- Shields the plastic side wall of a breaker's arc chamber, where the contacts part and the arc runs off. One on each side of each pole: 4,000,000 a year.
- Datum: axis of the first of two plastic pegs, Ø2.8. The second is 11.25 mm forward and 8.05 mm up. Both pegs stand on one side wall, behind the strips that guide the arc, and end 0.9 mm short of the other wall; draft narrows them to Ø2.5 there.
- Room: 4.1 mm behind the datum, 16.3 mm in front, 7.6 mm below, 13.4 mm above. A post and rib fill the upper rear corner, from 2.1 mm behind and 11.4 mm above.
- Thickness: 2.5 mm between the wall and the copper and steel strips that guide the arc.
- The wall meets its ribs and pegs in fillets of R0.6.
- Arc heat at up to 6 kA; the face must not char or conduct.

An arc carbonises plastic, and a charred wall conducts. Steatite does neither, and dry pressing and firing gives a flat tile at low cost, provided that its shape is plain.

The cheek is 2.4 mm thick, so it fills the space and leaves 0.1 mm to the strips. Its outline, 19.9 x 20.7 mm, covers almost all of the wall that the arc can see. A step in the upper rear corner clears the post and rib. The lower rear corner is cut at 45°, and the outline's corners have R1.

Two Ø3 holes drop over the pegs with 0.2 mm of play at the root and 0.5 mm at the tip. That lets the 13.8 mm between the holes vary by 0.2 mm, or 1.4%, which takes up the scatter of the firing shrinkage. The shrinkage itself is several per cent, and the pressing die is made larger to suit. No other fixing is needed.

All edges, those of the holes too, are chamfered 0.5 mm on both faces. That lets the tile lie flat over the wall's root fillets. Because both faces are alike, the same tile serves the left and the right wall.

The model, in FreeCAD:

```python
"""Arc cheek. x is forward, y up, z across the chamber; the first peg's axis, the brief's datum, is at x -11.5, y 15.4."""

import FreeCAD as App
import Part
from FreeCAD import Vector

PLAY = 0.2
ROOT_R = 0.6  # where walls, ribs and bosses meet a shell's floor
CHEEK = [(-15.4, 12), (-11.4, 8), (4.5, 8), (4.5, 28.7), (-13, 28.7), (-13, 26.5), (-15.4, 26.5)]
CHEEK_R = 1
CHEEK_T, CHEEK_PEGS, CHEEK_PEG_D = 2.4, [Vector(-11.5, 15.4, 0), Vector(-0.25, 23.45, 0)], 2.8

corners = [Vector(u, v, 0) for u, v in CHEEK]
cheek = Part.Face(Part.makePolygon(corners + corners[:1])).extrude(Vector(0, 0, CHEEK_T))
upright = [e for e in cheek.Edges if abs(e.CenterOfMass.z - CHEEK_T / 2) < 0.01]
cheek = cheek.makeFillet(CHEEK_R, upright)

for at in CHEEK_PEGS:
    cheek = cheek.cut(Part.makeCylinder((CHEEK_PEG_D + PLAY) / 2, CHEEK_T, at))

rims = [e for e in cheek.Edges if abs(e.CenterOfMass.z - CHEEK_T / 2) > CHEEK_T / 2 - 0.01]
cheek = cheek.makeChamfer(ROOT_R - 0.1, rims)  # clears the root fillets of either shell

result = cheek
Part.show(result)
```
